On a benchtop vacuum oven, the cabinet's right side carries the door latch: two M4 screws, 386 mm above the bench, 36 and 54 behind the cabinet's front face, hold it against a forward pull of 58 N from the door's springs. Its outer face lies 186 from the centre plane and starts 8 above the bench; it meets the cover's lip (outer face at 185, heights 557 to 572), a front frame, two foot rails, a rear wall and panel at depth 387 (the wall has a 3.2 mm jig hole to line up with, 177 out at height 32) and, below height 161, a console that stands 38 forward. A deck 13.5 high and 369 wide slides in from behind with its top at 161 and is held by 3.2 mm rivets at height 153, depths 44, 202 and 360, while 3.5 mm tapping screws hold the rear panel (177 out, heights 290 and 427) and the floor (175 out, depths 20, 178 and 336); 500 a year.

An M4 thread has a pitch of 0.7 mm, so a 1 mm sheet would hold little more than one turn of it. The latch screws therefore get clinch nuts, pressed into two 5.4 mm holes. The rest is a side wall that must join its neighbours, and 1 mm DC01 steel does that: laser cut, folded on a press brake, and powder coated with the welded cabinet. Its top edge is left flat, so that it laps outside the cover's lip, where it can be spot welded. Below height 161 the same sheet runs 38 mm forward as the console's cheek. The cheek runs on into the side without a break, so that the console's ledge can be welded tight to it along its whole length: a slit only 1.5 mm wide and 13 mm high at the cheek's top, just before the front frame, would let what is spilt on the ledge run into the mains bay below. The cover forms the other cheek and has a slit of that size there, which nothing passes through; its designer is asked to leave it out. The 16 mm rear flange is broken between heights 146 and 162, because the deck reaches behind it and has to slide in there. A 20 mm flange at the bottom takes the floor's screws in 2.7 mm pilot holes.

The model, in CadQuery:

```python
"""Right side."""

import math

import cadquery as cq

CLINCH = {3: (4.2, 6.3, 1.5), 4: (5.4, 7.9, 2), 6: (8.7, 11, 4)}  # hole, body, height
PILOT = 2.7  # for tapping screws of 3.5
WIDTH, DEPTH, HEIGHT = 372, 388, 572
HALF = WIDTH / 2
SHEET = 1.0  # every bend's inside radius is one thickness
BEND = 2 * SHEET
BOTTOM_Z = 8
REAR_Y = DEPTH - SHEET
REAR_FLANGE = 16
BOTTOM_FLANGE = 20
CONSOLE_Y, CONSOLE_Z = -38, 161
SEAM_Z = 147
JIG_HOLES, JIG_HOLE_D = [(177, 32)], 3.2
DECK_Z = CONSOLE_Z
DECK_SCREW_Z = 153
RIVET_Y, RIVET_HOLE = (44, 202, 360), 3.4
REAR_SIDE_SCREWS = [(HALF - 9, z) for z in (290, 427)]
FLOOR_SCREWS = [(HALF - 11, y) for y in (20, 178, 336)]
AXIS_Z = HEIGHT - HALF
LATCH_SCREW_Y = (36, 54)


def folded(top, y0, y1):
    """The upright sheet with its bottom flange, from y0 to y1."""
    return (
        cq.Workplane("XZ", origin=(0, y0, 0))
        .moveTo(HALF - BOTTOM_FLANGE, BOTTOM_Z)
        .lineTo(HALF - BEND, BOTTOM_Z)
        .tangentArcPoint((HALF, BOTTOM_Z + BEND), relative=False)
        .lineTo(HALF, top)
        .lineTo(HALF - SHEET, top)
        .lineTo(HALF - SHEET, BOTTOM_Z + BEND)
        .tangentArcPoint((HALF - BEND, BOTTOM_Z + SHEET), relative=False)
        .lineTo(HALF - BOTTOM_FLANGE, BOTTOM_Z + SHEET)
        .close()
        .extrude(y0 - y1)
    )


def rear_flange(low, high):
    """A square bend and its leg, mitred at both ends."""
    x, y = HALF - BEND, REAR_Y - BEND  # the bend's axis
    tip = HALF - REAR_FLANGE
    back = REAR_FLANGE - BEND
    mid = SHEET * math.sqrt(0.5)
    leg = (
        cq.Workplane("XY", origin=(0, 0, low))
        .moveTo(tip, REAR_Y)
        .lineTo(x, REAR_Y)
        .tangentArcPoint((HALF, y), relative=False)
        .lineTo(HALF - SHEET, y)
        .threePointArc((x + mid, y + mid), (x, REAR_Y - SHEET))
        .lineTo(tip, REAR_Y - SHEET)
        .close()
        .extrude(high - low)
    )
    mitre = (
        cq.Workplane("XZ", origin=(0, REAR_Y, 0))
        .polyline([
            (HALF, low), (x, low), (tip, low + back),
            (tip, high - back), (x, high), (HALF, high),
        ])
        .close()
        .extrude(BEND)
    )
    return leg.intersect(mitre)


# the sheet and the console's cheek, unbroken so that spills stay out of the mains bay
side = folded(HEIGHT - SHEET, 0, REAR_Y - BEND).union(folded(CONSOLE_Z, CONSOLE_Y, 0))

# rear flanges that the deck passes between
for low, high in ((BOTTOM_Z + 3, SEAM_Z - 1), (DECK_Z + 1, HEIGHT - 3)):
    side = side.union(rear_flange(low, high))

# holes
outer = cq.Workplane("YZ", origin=(HALF, 0, 0))
rear = cq.Workplane("ZX", origin=(0, REAR_Y, 0))
floor = cq.Workplane("XY", origin=(0, 0, BOTTOM_Z + SHEET))
result = (
    side.copyWorkplane(outer)
    .pushPoints([(y, DECK_SCREW_Z) for y in RIVET_Y])
    .hole(RIVET_HOLE, SHEET)
    .copyWorkplane(rear)
    .pushPoints([(z, x) for x, z in REAR_SIDE_SCREWS])
    .hole(PILOT, SHEET)
    .copyWorkplane(rear)
    .pushPoints([(z, x) for x, z in JIG_HOLES])
    .hole(JIG_HOLE_D, SHEET)
    .copyWorkplane(floor)
    .pushPoints(FLOOR_SCREWS)
    .hole(PILOT, SHEET)
    .copyWorkplane(outer)
    .pushPoints([(y, AXIS_Z) for y in LATCH_SCREW_Y])
    .hole(CLINCH[4][0], SHEET)
)
```
